We need a post that holds the upper deck of a racing quadcopter parallel to its floor plate, 22 mm apart face to face. Eight are used per aircraft, 24,000 a year.

An M3 x 6 screw enters each end along the post's axis. The lower one comes through a 2 mm plate and the upper one through 1.5 mm. Both are tightened to 0.5 N m with thread lock, and the post must be held from turning while that is done. Neighbouring parts come within 2.9 mm of the axis, and the post may end up at any rotation.

In a full-thrust climb the deck presses down with 34 N, shared by the posts; crashes add sideways knocks. Pilots undo the upper screws often. It flies in wet grass, and every gram counts.

The flight load is below 10 N a post, even if four posts take it all, so thread life and weight decide the design. Aluminium 6061-T6 is light and takes a repeated M3 thread, where a plastic post would strip sooner. Black anodising protects it from damp.

I start from hexagon bar, 4.5 mm across flats. The flats give a spanner its hold without any milling. The corners lie 2.6 mm from the axis, which leaves 0.3 mm to the nearest neighbour. The post and that neighbour can each shift 0.1 mm, since their M3 screws sit in 3.2 mm holes, so 0.1 mm stays free at any rotation. A 5 mm bar would be heavier, and its corners, 2.89 mm from the axis, would leave only 0.01 mm before those shifts and could foul the neighbour by about 0.2 mm. At the thread 0.75 mm of wall remains under each flat. A screw at 0.5 N m pulls with about 830 N, which is 80 MPa on the 10.5 mm² left there; 6061-T6 yields at about 275 MPa.

The bar is sawn, faced to 22 mm, drilled 2.5 mm right through and tapped M3 for 7 mm from each end. The screws reach in 4 and 4.5 mm, so they never run out of thread before the plates are tight. A small countersink at each end starts the screw and keeps a raised first thread off the plate.

The part in CadQuery (millimetres):

```python
"""Standoff."""

import math

import cadquery as cq

M3 = 3
M3_PITCH = 0.5
M3_TAP_DRILL = M3 - M3_PITCH
LEAD_IN = 0.3
STANDOFF_L, STANDOFF_AF = 22, 4.5  # the corners clear a neighbour 2.9 from the axis, with 0.1 of play in each part
STANDOFF_THREAD = 7

result = (
    cq.Workplane("XY")
    .polygon(6, STANDOFF_AF / math.cos(math.pi / 6))
    .extrude(STANDOFF_L)
    .faces(">Z")
    .workplane()
    .hole(M3_TAP_DRILL)
    .faces(">Z")
    .workplane()
    .cskHole(M3, M3 + LEAD_IN, 90, depth=STANDOFF_THREAD)
    .faces("<Z")
    .workplane()
    .cskHole(M3, M3 + LEAD_IN, 90, depth=STANDOFF_THREAD)
)
```
